We need 1,000 end covers a year for the track sprockets of a small indoor robot. The cover lies on a 1.9 mm toothed disc and on the end of the driver that passes through it, both flush in one plane, which is the datum. The driver has a centring seat 7 mm in diameter and 2.5 mm deep, then M4 thread from 2.5 to 12.5 mm deep. An M4 × 12 cap screw, head 7 mm across, must draw cover and driver together. Five M3 × 10 cap screws, heads 5.5 mm across, go through cover and disc on an 11 mm radius into threaded standoffs behind. The driver also has a flat, which fits the disc's bore with 0.1 mm play and drives the disc. Together with this flat, these joints hold the disc against a stall torque of 0.35 N m.

The cover must run true with the driver, so flange and spigot are turned from 6061 bar. The holes are then drilled and countersunk on the mill.

The spigot is 6.92 mm in diameter and 2 mm long. It centres in the 7 mm seat and stops 0.5 mm short of its floor, so the flange and not the spigot seats.

The M3 heads reach out to 11 + 2.75 = 13.75 mm, which sets the flange at 28 mm diameter. It is 4 mm thick. With the disc behind it, an M3 × 10 screw still enters its standoff by 10 - 4 - 1.9 = 4.1 mm.

A recess 13.5 mm wide and 2.5 mm deep takes most of the centre screw's head and leaves 1.5 mm under it. The screw then reaches 10.5 mm into the driver and engages 8 mm of thread, twice its diameter. Five countersunk 3 mm holes lie between the M3 holes, and the recess leaves a 2 mm wall to their countersinks. Countersinks of 7.4 mm would reach out to 11 + 3.7 = 14.7 mm, 0.7 mm past the flange's rim, and notch it. At 4.5 mm they reach only 11 + 2.25 = 13.25 mm, which leaves 0.35 mm of flat face to the rim's chamfer at 13.6 mm.

CAD program (build123d, mm):

```python
"""Sprocket hub. The flange lies on the outer disc and on the coupling's end at z = 0; the spigot centres it in the coupling."""

from build123d import *

ON_BASE = (Align.CENTER, Align.CENTER, Align.MIN)
UNDER_TOP = (Align.CENTER, Align.CENTER, Align.MAX)
M3_CLEAR = 3.4
M4_CLEAR = 4.5
SPROCKET_SPOKES, SPROCKET_BOLT_R = 5, 11
HUB_D, HUB_T = 28, 4
HUB_RECESS_D, HUB_RECESS = 13.5, 2.5  # leaves a wall to the countersinks
HUB_SINK_D, HUB_SPARE_D = 4.5, 3  # the countersinks stay inside the rim's chamfer
PILOT_D = 7
PILOT_PLAY = 0.08
PILOT_L = 2
LEAD_IN = 0.4

with BuildPart() as hub:
    Cylinder(HUB_D / 2, HUB_T, align=ON_BASE)
    Cylinder((PILOT_D - PILOT_PLAY) / 2, PILOT_L, align=UNDER_TOP)
    rims = hub.edges().filter_by(GeomType.CIRCLE).sort_by(Axis.Z)
    chamfer([rims[0], rims[-1]], LEAD_IN)
    with Locations((0, 0, HUB_T)):
        CounterBoreHole(M4_CLEAR / 2, HUB_RECESS_D / 2, HUB_RECESS)
        with PolarLocations(SPROCKET_BOLT_R, SPROCKET_SPOKES):
            Hole(M3_CLEAR / 2, HUB_T)
        with PolarLocations(SPROCKET_BOLT_R, SPROCKET_SPOKES, 180 / SPROCKET_SPOKES):
            CounterSinkHole(HUB_SPARE_D / 2, HUB_SINK_D / 2, HUB_T, 90)

result = hub.part
```
